- Takes finished chlorine tablets from a press's feed table out through the guard to a belt or bin.
- Datum: die axis, y back, and the table's top, z = 0. The table's front edge is at y = -165; it is 19.5 mm thick, with two M5 threads in that edge at x = ±55, z = -12.5.
- Tablets: usually 76 mm across, 25 mm thick, 200 g. They leave anywhere between guides 160 mm apart, 8 a minute. Each is pushed out by the next, and they may queue.
- The guard doors, at y = -325, have a notch 206 mm wide, from z = -40 to 60. They swing outward, so their strips below and above the notch must pass whatever stands in it.
- The cabinet's front is at y = -370. Tablets must be handed over at least 80 mm in front of it.
- It has to wipe clean and withstand chlorine dust.
- Build rate: 60 a year.

A folded tray in 1.5 mm stainless sheet does this: laser-cut, bent, and smooth to wipe. The sheet is 316L, because 304 pits where chlorine dust turns damp. 316L stands the dust better but still has to be wiped and kept dry.

At its head a tab is folded down against the table's edge and takes the two M5 screws. They sit under the floor, out of the tablets' way. The floor begins 0.5 mm below the table's top, so no tablet catches on it.

The tray is 182 mm wide, 179 mm inside. That is more than the 160 mm between the guides, so a tablet that leaves off-centre still lands in it, and 12 mm a side remain in the guard's notch. The side walls are 23 mm high and stand 21.5 mm above the floor, nearly the thickness of the usual tablet.

The length of 290 mm brings its end about 87 mm in front of the cabinet.

The floor falls by 6 degrees. Tablets slide by themselves only if friction is below tan 6° = 0.105, so I count on the row being pushed. The last few of a batch stay and are taken out by hand, with the press stopped.

The guard doors allow no steeper slope. The strip below their notch passes under the tray with 7.7 mm to spare at its end, and half a degree too much in the fold takes 2.5 mm of that. A slope of 7 degrees would leave only 2.6 mm, which the same error uses up.

By itself, the open tray leaves a way into the press. Above its floor the notch is still 77 mm high, and the punch is 287 mm behind it. ISO 13857 asks for 850 mm between an opening of that size and moving parts, and the ram's platen reaches as far forward as y = -260. So I ask the guard's designer for a tunnel, a piece of its own, that fills the notch to within 8 mm all round and covers tray and belt or bin as far as y = -1110. Its open end there may be at most 120 mm high, the largest opening for which 850 mm is enough. The tray leaves room for the tunnel's sheet: 12 mm a side, and 7.7 mm under its end. A gap of 12 mm would ask for 100 mm behind it, and the platen comes within 65 mm of the doors; a gap of 8 mm asks for 20 mm. The tunnel comes off before the doors open, so it needs a safety switch like theirs, in series with them. The press must not run without it.

The part in CadQuery (millimetres):

```python
"""Chute, drawn with its floor level: the underside lies on z = 0 and runs toward -y from the fold at the origin.

Fitted, it is tilted 6 degrees down toward -y, which stands the tab upright. The origin then lies at y = -168.2, z = -2 from the brief's datum.
"""

import math

import cadquery as cq

SIDES = (-1, 1)
CLEAR = {3: 3.4, 4: 4.5, 5: 5.5, 6: 6.6, 8: 9, 10: 11, 12: 13.5, 16: 17.5}
SKIN = 1.5  # sheet of 316L
CHUTE_W, CHUTE_L, CHUTE_WALL, CHUTE_SLOPE, CHUTE_TAB, CHUTE_BOLT_X, CHUTE_BOLT_DOWN = 182, 290, 23, 6, 20, 55, 12


def flange(edge, start, length, depth, t=SKIN):
    """A square fold of inside radius t, rising from a sheet on z = 0; edge is the x of its outer face."""
    outer = 2 * t
    x, k = edge - outer, math.sqrt(0.5)
    return (
        cq.Workplane("XZ", origin=(0, start, 0))
        .moveTo(x, 0)
        .threePointArc((x + outer * k, outer - outer * k), (edge, outer))
        .lineTo(edge, depth)
        .lineTo(edge - t, depth)
        .lineTo(edge - t, outer)
        .threePointArc((x + t * k, outer - t * k), (x, t))
        .close()
        .extrude(length)
    )


floor = CHUTE_W - 4 * SKIN
slope = math.radians(CHUTE_SLOPE)
# The tab's plane: its origin is on the fold's axis, its y axis runs down the tab
fold = cq.Plane(origin=(0, 0, -SKIN), xDir=(1, 0, 0), normal=(0, math.cos(slope), -math.sin(slope)))

part = cq.Workplane("XY").box(floor, CHUTE_L, SKIN, centered=(True, False, False)).translate((0, -CHUTE_L, 0))
bend = (
    cq.Workplane("XZ")
    .center(0, SKIN / 2)
    .rect(floor, SKIN)
    .revolve(90 + CHUTE_SLOPE, (0, -1.5 * SKIN), (-1, -1.5 * SKIN))
)
tab_length = CHUTE_TAB - 2 * SKIN
tab = (
    cq.Workplane(fold)
    .workplane(offset=SKIN)
    .center(0, tab_length / 2)
    .rect(floor, tab_length)
    .extrude(SKIN)
)
part = part.union(bend).union(tab)

wall = flange(CHUTE_W / 2, -4, CHUTE_L - 4, CHUTE_WALL)
part = part.union(wall).union(wall.mirror("YZ"))

bolts = (
    cq.Workplane(fold)
    .pushPoints([(i * CHUTE_BOLT_X, CHUTE_BOLT_DOWN - 2 * SKIN) for i in SIDES])
    .circle(CLEAR[5] / 2)
    .extrude(3 * SKIN)
)
result = part.cut(bolts)
```
